- Job: closes the underside of a climbing robot and carries the line by which a stalled robot is hauled down.
- Datum: middle of the front edge; x back, y sideways, mm.
- Side plates: 5 thick, outer faces at y ±44, lower edges from x 0 to 48. M2.5 threads point down at x 6 and 42, y ±41.5.
- Recovery line: 6 mm thick, tied straight to this part near x 16 and centred on y 0. A hard haul is 400 N downward.
- Landing foot: 18 mm round, underneath at x 14, y 30. It has two M2.5 threads at x 8 and 20, y 30, and pushes up with 310 N. A switch lead passes up its middle through a 5 mm grommet.
- Dust and scale; 12 a year.

A haul of 400 N on a flat plate between two walls is a bending problem. The line goes through two 8 mm holes at y ±10, so each takes 200 N at 31.5 mm from the screws: 6300 N mm. Across a hole's mouth 38 mm of width is left. At 4 mm thick that gives 6300 / 101 = 62 MPa, about a third of what 5052-H32 bears before it yields. An eye bolt would add a piece and hang lower.

Both holes are countersunk to 10 mm on both faces, so that no sharp edge cuts the line.

The plate is 48 × 88 mm and covers the side plates' edges. It is laser-cut from sheet and drilled in a jig. The 2.9 mm screw holes take up small errors between the walls. Tumbling removes burrs before anodising.

The model, in build123d:

```python
"""Bottom plate. The recovery line is tied through its two holes, so that a haul on it goes straight into the side plates."""

import math
from build123d import *

CLEAR = {2.5: 2.9, 3: 3.4, 4: 4.5, 5: 5.5, 6: 6.6}
PLATE_T = 5
INSIDE = 39
OUTSIDE = INSIDE + PLATE_T
BOTTOM_DEPTH = 48
GROMMET_D = 5
BOTTOM_T, BOTTOM_SCREW_X = 4, (6, 42)
ROPE_X, ROPE_PITCH, ROPE_HOLE_D, ROPE_MOUTH_D = 16, 20, 8, 10
FOOT_AT = (14, 30)
FOOT_PITCH = 12
SIDES = (-1, 1)
DOWN = (Align.CENTER, Align.CENTER, Align.MAX)
Z = Vector(0, 0, 1)


def circle_of(pcd, count, at=(0, 0), start=0):
    turns = [math.radians(start + 360 * k / count) for k in range(count)]
    return [(at[0] + pcd / 2 * math.cos(a), at[1] + pcd / 2 * math.sin(a)) for a in turns]


def mouths(out, points):
    """Places for holes whose mouths look along out."""
    return Locations(*[Plane(Vector(p), z_dir=out).location for p in points])


def on_top(z, points):
    return mouths(Z, [(*p, z) for p in points])


def underneath(z, points):
    return mouths(-Z, [(*p, z) for p in points])


def bore(d, depth):
    Cylinder(d / 2, depth, align=DOWN, mode=Mode.SUBTRACT)


def countersink(d):
    Cone(0, d / 2, d / 2, align=DOWN, mode=Mode.SUBTRACT)


BOTTOM_SCREWS = [(x, s * (INSIDE + PLATE_T / 2)) for s in SIDES for x in BOTTOM_SCREW_X]
FOOT_SCREWS = circle_of(FOOT_PITCH, 2, FOOT_AT)

ropes = [(ROPE_X, s * ROPE_PITCH / 2) for s in SIDES]
with BuildPart() as plate:
    with BuildSketch():
        RectangleRounded(BOTTOM_DEPTH, 2 * OUTSIDE, 1, align=(Align.MIN, Align.CENTER))
    extrude(amount=BOTTOM_T)
    with on_top(BOTTOM_T, BOTTOM_SCREWS + FOOT_SCREWS):
        bore(CLEAR[2.5], BOTTOM_T)
    with on_top(BOTTOM_T, [FOOT_AT]):
        bore(GROMMET_D, BOTTOM_T)
    for face in (on_top(BOTTOM_T, ropes), underneath(0, ropes)):
        with face:
            bore(ROPE_HOLE_D, BOTTOM_T)
            countersink(ROPE_MOUTH_D)

result = plate.part
```
